At the tail of a small quadcopter, this part holds the battery socket upright and carries its circuit board.

Datum: x forward and y left from the aircraft's centre, z = 0 at the deck's underside. Sizes in mm.
- Two round posts, 3.5 across, run down from the deck at (−51.3, ±10.8). The part slides up them from below.
- A soft part pushes it up against the deck from z = −15.
- The deck ends at x = −55.6.
- The socket, 10.2 wide by 5.2 long, rises from its board at (−58.5, 0).
- The board's top lies at z = −6. Two 2.2 tapping screws come up through it at (−58.5, ±8.3), 4.9 beyond its top. Its solder joints need 1.5 of height.
- Two 2 mm battery leads pass forward within 5.2 of the centre line, between z = −11 and −15.
- The board's thin five-wire set-up lead passes forward beside them, up to 5.9 from the centre line on the left, at about z = −14.
- Plugging loads the socket with 40 N, up or down.
- 2,000 a year.

The 40 N acts 7.2 behind the posts, a moment of 288 N mm. Sleeves 15 long turn that into a couple of about 19 N, shared by two posts, so no screws are needed there. An upward pull presses the part against the deck; a downward push rests on the soft part below.

It is moulded in PA6, which is tough and takes tapping screws. The mould parts at the deck face, and one core forms the pocket, window and bores. The walls have 0.6 degrees of draft, and the sleeve bores widen from 3.8 to 4.1.

Behind the sleeves a shallow tray with a 1.3 floor surrounds the socket, whose window has 0.4 play in all. Two bosses reach 1.5 below the floor and hold the board off by the height of its joints. Their 1.8 pilot holes run right through.

A thin cross wall joins the sleeves. An arch 4.5 high in its lower edge lets the battery leads and the set-up lead through.

The part in CadQuery (millimetres):

```python
"""Rear housing. It hangs from the underside of the deck, z = 0."""

import cadquery as cq

STANDOFF_L = 22
STANDOFF_D = 3.5
TAIL_POST = (-51.3, 10.8)
XT30_X = -58.5
XT30_L = 10.2
XT30_W = 5.2
TRAY_H, TRAY_WALL, TRAY_RIM, TRAY_FRONT, TRAY_BACK, SLEEVE_D = 6, 1.3, 2.2, -53, -66.8, 6
POST_PLAY, SOCKET_PLAY = 0.3, 0.4
STRIP_GAP = 1.5
STRIP_SCREW_Y = 8.3
TAPPING_PILOT = 1.8
HOLDER_H = 7
DRAFT = 0.6


def both_sides(*points):
    """The points, then their mirror images across the centre line: a closed outline if they are one half of it."""
    return [*points, *((x, -y) for x, y in reversed(points) if y)]


TAIL_POSTS = both_sides(TAIL_POST)
STRIP_SCREWS = both_sides((XT30_X, STRIP_SCREW_Y))


def outline(points, radius):
    """A polygon with rounded corners."""
    return cq.Sketch().polygon([*points, points[0]]).vertices().fillet(radius)


def tray_outline(inset=0, rim=0):
    return outline(both_sides((TRAY_FRONT - inset, 13.2 - inset), (-63.6 + rim / 2, 12.8 - inset), (TRAY_BACK + rim, 8.6 - inset / 2)), 2 - inset)


def cones(points, bottom, bottom_radius, top_radius, length):
    """An upright cone at each point, standing on z = bottom."""
    cone = cq.Solid.makeCone(bottom_radius, top_radius, length)
    return cq.Workplane(origin=(0, 0, bottom)).pushPoints(points).eachpoint(lambda loc: cone.moved(loc), True)


def housing_hollows():
    """The tray's pocket round its two bosses, the socket's window, and the bores."""
    length = STANDOFF_L - HOLDER_H
    pocket = cq.Workplane().placeSketch(tray_outline(TRAY_WALL, TRAY_RIM)).extrude(TRAY_WALL + STRIP_GAP - TRAY_H, taper=DRAFT)
    pilots = cq.Workplane().pushPoints(STRIP_SCREWS).circle(TAPPING_PILOT / 2).extrude(-TRAY_H)
    window = cq.Workplane().center(XT30_X, 0).rect(XT30_W + SOCKET_PLAY, XT30_L + SOCKET_PLAY).extrude(-TRAY_H)
    return (
        pocket
        .cut(cones(STRIP_SCREWS, -TRAY_H, 2.2, 2.1, TRAY_H - 0.4))
        .union(pilots)
        .union(window)
        .union(cones(TAIL_POSTS, -length, (STANDOFF_D + POST_PLAY) / 2, STANDOFF_D / 2 + POST_PLAY, length))
    )


height, hollows = STANDOFF_L - HOLDER_H, housing_hollows()

# the battery leads pass under this arch
arch = (
    cq.Workplane("YZ")
    .polyline([(-6.5, -height), (6.5, -height), (5, 4.5 - height), (-5, 4.5 - height)])
    .close()
    .extrude(TRAY_BACK)
)
tray = cq.Workplane().placeSketch(tray_outline()).extrude(STRIP_GAP - TRAY_H, taper=DRAFT)

result = (
    cq.Workplane()
    .center(TAIL_POST[0] + 1.8, 0)
    .rect(TRAY_WALL + 0.3, 2 * TAIL_POST[1])
    .extrude(-height, taper=DRAFT)
    .cut(arch)
    .union(tray)
    # the socket board stands off by the height of its solder joints
    .union(cones(STRIP_SCREWS, -TRAY_H, 2.1, 2.2, STRIP_GAP))
    .union(cones(TAIL_POSTS, -height, SLEEVE_D / 2 - 0.15, SLEEVE_D / 2, height))
    .cut(hollows)
)
```
